On a robot's take-out tool, a fibre-optic head must look along a gripper's fingers to see whether a moulding is there, and this part holds it, against nothing more than its own few grams at 10 m/s² in dry shop air. Take as datum the midpoint between two M3 threads, 16 mm apart across the gripper's flat face, which accept a screw 5 mm deep at most: the head's tip belongs about 33 mm ahead and must be adjustable backward by 10 mm, while the moulding appears 2 to 22 mm above the face. The head is an M3 × 0.5 stud, 13.5 mm long, with a 5.5 mm lock nut and a 4.2 mm sleeve behind it; the tool shop needs 160 brackets a year.

An L does the job: a foot on the gripper and an upright for the head. I saw it from 6061-T6 angle, then mill the foot, slots and corners and tap the eye. At 160 a year, that needs no bending tool.

The foot is 2 mm thick, so an M3 × 6 screw enters the gripper by 4 mm, inside its 5 mm limit. Two slots, 3.4 mm wide with 10 mm between end centres, give the adjustment asked for.

The upright is 3 mm thick, which gives the M3 head six turns of thread before the lock nut. Its eye sits 6.8 mm above the gripper's face. There the beam meets the moulding, the nut's corners clear the foot by 1.6 mm, and the sleeve passes above the foot. The upright is 12 mm high, with its top corners cut off at 2 mm.

The part in build123d (millimetres):

```python
"""Sensor bracket. Its heel lies along y at the origin; the foot runs back along -x."""

import math
from build123d import *

M3_CLEAR = 3.4
MOUNT_X, MOUNT_PITCH = 23, 16
BRACKET_X, BRACKET_L, BRACKET_W, BRACKET_T = 18, 30, 25, 2
UPRIGHT_T, UPRIGHT_H, UPRIGHT_CORNER, ADJUST, EYE_H = 3, 12, 2, 10, 6.8
UP = (Align.CENTER, Align.CENTER, Align.MIN)
CUT = Mode.SUBTRACT


def drilled(mouths, way, d, depth, point=140, lead=0.0):
    """Drills from each mouth along `way`: the full diameter to `depth`, then the drill's point; `lead` chamfers the mouth."""
    tip = d / 2 / math.tan(math.radians(point / 2))
    with Locations(*[Plane(mouth, z_dir=way) for mouth in mouths]):
        Cylinder(d / 2, depth, align=UP, mode=CUT)
        if lead:
            Cone(d / 2 + lead, d / 2, lead, align=UP, mode=CUT)
        if point < 180:
            with Locations((0, 0, depth)):
                Cone(d / 2, 0, tip, align=UP, mode=CUT)


def block(x, y, z, mode=Mode.ADD):
    """A box between pairs of coordinates."""
    with Locations((sum(x) / 2, sum(y) / 2, sum(z) / 2)):
        Box(abs(x[1] - x[0]), abs(y[1] - y[0]), abs(z[1] - z[0]), mode=mode)


def both(size):
    return -size / 2, size / 2


with BuildPart() as bracket:
    block((-BRACKET_L, 0), both(BRACKET_W), (0, BRACKET_T))
    block((-UPRIGHT_T, 0), both(BRACKET_W), (0, UPRIGHT_H))
    chamfer(bracket.edges().filter_by(Axis.X).group_by(Axis.Z)[-1], UPRIGHT_CORNER)
    with BuildSketch():
        with Locations((MOUNT_X + ADJUST / 2 - BRACKET_X - BRACKET_L, 0)), GridLocations(0, MOUNT_PITCH, 1, 2):
            SlotCenterToCenter(ADJUST, M3_CLEAR)
    extrude(amount=BRACKET_T, mode=CUT)
    drilled([(0, 0, EYE_H)], (-1, 0, 0), 3, UPRIGHT_T, 180)

result = bracket.part
```
